Bolted connections on an 11 kV dry transformer need metal threads in cast epoxy. The same insert serves the coils' terminals and both ends of the post insulators.

- Thread M12, open at the resin's surface. Bolts reach at most 16 mm into it.
- In a coil, the winding's lead meets the insert's back 30 mm below the surface.
- A post insulator is 130 mm long with a 44 mm core, and has an insert in each end. The resin between the two insulates 11 kV from earth.
- The insert is held by its face in the mould while resin is poured round it under vacuum. No resin may get into the thread.
- It must not turn when the bolt is tightened.
- Current: 19 A, passed to a flat copper lug on its face.
- Six in the coils and six in the insulators of each transformer; 720 a year.

A plain round body suits both castings: 24 mm in diameter and 30 mm long, turned from brass C360. Brass cuts cleanly, takes a good thread and carries the current easily: 19 A over the 339 mm² round the thread is 0.06 A/mm².

The length brings the back to the winding's lead. In the insulator, two inserts leave 130 − 2 × 30 = 70 mm of solid resin between them. The diameter leaves 6 mm of brass round the M12 thread and 10 mm of resin round the insert.

The hole is blind, because a through hole would fill with resin from behind. It is tapped 20 mm deep, 4 mm more than the longest bolt needs, and drilled to 23.5 mm plus the drill's point for the tap to run out. About 3 mm of brass closes the end.

The face has a 0.5 mm chamfer. After turning, the outside is knurled, which the model leaves out, so that the resin holds it against the bolt's torque.

The part in CadQuery (millimetres):

```python
"""Terminal insert."""

import cadquery as cq

COARSE = {4: 0.7, 5: 0.8, 6: 1, 8: 1.25, 10: 1.5, 12: 1.75, 16: 2}  # ISO 261 pitches
EDGE = 0.5  # chamfer on turned pieces
INSERT_L = 30
INSERT_D = 24
INSERT_TAPPED = 20
INSERT_DRILLED = 23.5


def core_size(d):
    """The drill for a tapped hole."""
    return round(d - COARSE[d] + 0.01, 1)


def blind_boss(d, length, thread):
    """A turned piece with a blind tapped hole in its top."""
    core = core_size(thread) / 2
    return (
        cq.Workplane("XZ")
        .polyline([
            (0, -length),
            (d / 2, -length),
            (d / 2, -EDGE),
            (d / 2 - EDGE, 0),
            (thread / 2, 0),
            (thread / 2, -INSERT_TAPPED),
            (core, -INSERT_TAPPED),
            (core, -INSERT_DRILLED),
            (0, -INSERT_DRILLED - 0.6 * core),
        ])
        .close()
        .revolve(360, (0, 0, 0), (0, 1, 0))
    )


result = blind_boss(INSERT_D, INSERT_L, 12)
```
